Children open this cover at each cell change on a hand control for a toy car, so it must come off with one screw and go back on the same way every time. From the control's front end and underside, it closes a 35 x 82 mm box with 4 mm corners from 18.6 mm back to the rear, between a base edge 7 mm up, with a lip 1.4 mm inside the outline, and the top at 22 mm; the fixed front cover beside it has a 1.3 mm wall, and the two AA cells below reach 15.6 mm up and must not jump out of their contacts when the box is dropped. An M2 screw held in the base comes up on the centreline 76.9 mm back, through a boss that ends 15.5 mm up, and reaches 18.5 mm; 50,000 covers are needed a year.

With only one screw, at the rear, the front edge needs a hold of its own. A tongue about 11 mm wide reaches 2 mm under the front cover's roof. The child tilts the cover in, lowers it and tightens the screw.

A screw cut straight into ABS wears its thread after many cell changes. The boss is therefore bored 3 mm for a brass M2 insert, and a rib ties it to the end wall.

Two cross ribs come down to 15.9 mm, 0.3 mm above the cells. They keep the cells in place without pressing on them. A notch 7 mm long in the lower edge of each long side takes a fingernail.

The shell is ABS, 1.3 mm thick, to match the front cover. Its underside is open, so one core, drawn out downward, forms the inside and the notches.

CAD program (build123d, mm):

```python
"""Hand cover. The rear cover, over the cells."""

import functools
import math
from build123d import *

DRAFT = 1
SLOPE = math.tan(math.radians(DRAFT))
CELL_D = 14.3
CELL_BAY = 55.2
INSERT_D = 3
HAND_W, HAND_L, HAND_H, HAND_CORNER, HAND_WALL, HAND_EDGE = 35, 82, 22, 4, 1.3, 2
HAND_SEAM_Z = 7
HAND_SEAM_Y = 18.5
HAND_BAY_Y = 17.7
PARTITION_T = 1.2
HAND_RIBS_Y = [HAND_BAY_Y + share * CELL_BAY for share in (0.25, 0.75)]
COVER_SCREW_Y = 76.9
COVER_BOSS_Z = 15.5
COVER_BOSS_D = 6.2
NAIL_NOTCH_Y, NAIL_NOTCH_L, NAIL_NOTCH_H = 24, 7, 1.1
BOARD_W = 27
TONGUE_W, TONGUE_L, TONGUE_Z = 12, 2, HAND_H - HAND_WALL - 0.15
UP = (Align.CENTER, Align.CENTER, Align.MIN)


def turned(profile, mode=Mode.ADD, at=(0, 0, 0)):
    """Revolves (radius, height) points about the upright through at."""
    with BuildSketch(Plane(at, x_dir=(1, 0, 0), z_dir=(0, -1, 0))) as section:
        Polygon(*profile, align=None)
    revolve(section.sketch, Axis(at, (0, 0, 1)), mode=mode)


def boss(d, root, tip, places=((0, 0),), mode=Mode.ADD):
    """Drafted round bosses or pockets from height root to tip, d across at the tip."""
    for x, y in places:
        turned([(0, root), (d / 2 + SLOPE * abs(tip - root), root), (d / 2, tip), (0, tip)], mode, (x, y, 0))


def slab(x, y, root, tip, corner=0, mode=Mode.ADD):
    """A drafted block or pocket over the spans x and y at height root, narrowing toward tip."""
    with BuildSketch(Plane.XY.offset(root)) as outline:
        with Locations((sum(x) / 2, sum(y) / 2)):
            Rectangle(abs(x[1] - x[0]), abs(y[1] - y[0]))
        if corner:
            fillet(outline.vertices(), corner)
    face = outline.sketch.face()
    extrude(face if tip > root else -face, abs(tip - root), taper=DRAFT, mode=mode)


def holes(d, places, start, depth, axis=(0, 0, 1)):
    """Straight holes along axis, from start to start + depth; places are the two other coordinates."""
    k = axis.index(1)
    with Locations(*[Plane((*p[:k], start, *p[k:]), z_dir=axis).location for p in places]):
        Cylinder(d / 2, depth, align=UP, mode=Mode.SUBTRACT)


def span(size, middle=0):
    return middle - size / 2, middle + size / 2


def hand_outline(inset):
    return span(HAND_W - 2 * inset), (inset, HAND_L - inset)


def hand_room():
    """The inside of the two covers."""
    with BuildPart() as room:
        slab(*hand_outline(HAND_WALL), HAND_SEAM_Z, HAND_H - HAND_WALL, HAND_CORNER - HAND_WALL)
        fillet(room.faces().sort_by(Axis.Z)[-1].edges(), HAND_EDGE - HAND_WALL)
    return room.part


@functools.cache
def hand_shell():
    with BuildPart() as shell:
        slab(*hand_outline(0), HAND_SEAM_Z, HAND_H, HAND_CORNER)
        fillet(shell.faces().sort_by(Axis.Z)[-1].edges(), HAND_EDGE)
        add(hand_room(), mode=Mode.SUBTRACT)
    return shell.part


def nail_notches():
    with BuildPart() as notches:
        with BuildSketch(Plane.YZ):
            with Locations((NAIL_NOTCH_Y, HAND_SEAM_Z)):
                Trapezoid(NAIL_NOTCH_L, NAIL_NOTCH_H, 70, align=(Align.CENTER, Align.MIN))
        extrude(amount=HAND_W, both=True)
    return notches.part


ceiling, screw = HAND_H - HAND_WALL, (0, COVER_SCREW_Y)
with BuildPart() as cover:
    add(hand_shell())
    slab(span(2 * HAND_W), (HAND_SEAM_Y + 0.1, HAND_L + 10), HAND_SEAM_Z, HAND_H, mode=Mode.INTERSECT)
    add(nail_notches(), mode=Mode.SUBTRACT)
    boss(COVER_BOSS_D, ceiling, COVER_BOSS_Z, [screw])
    slab(span(INSERT_D + 1), (COVER_SCREW_Y, HAND_L - HAND_WALL / 2), ceiling, COVER_BOSS_Z)  # ties the boss to the wall
    slab(span(TONGUE_W), (HAND_SEAM_Y + 0.2, HAND_SEAM_Y + 2 * TONGUE_L), ceiling, TONGUE_Z - HAND_WALL)
    slab(span(TONGUE_W - 1), (HAND_SEAM_Y - TONGUE_L, HAND_SEAM_Y + 1), TONGUE_Z, TONGUE_Z - HAND_WALL)  # hooks under the front cover
    for y in HAND_RIBS_Y:
        slab(span(BOARD_W), span(PARTITION_T, y), ceiling, HAND_WALL + CELL_D + 0.3)  # keeps the cells down
    holes(INSERT_D, [screw], COVER_BOSS_Z, ceiling - COVER_BOSS_Z)

result = cover.part
```
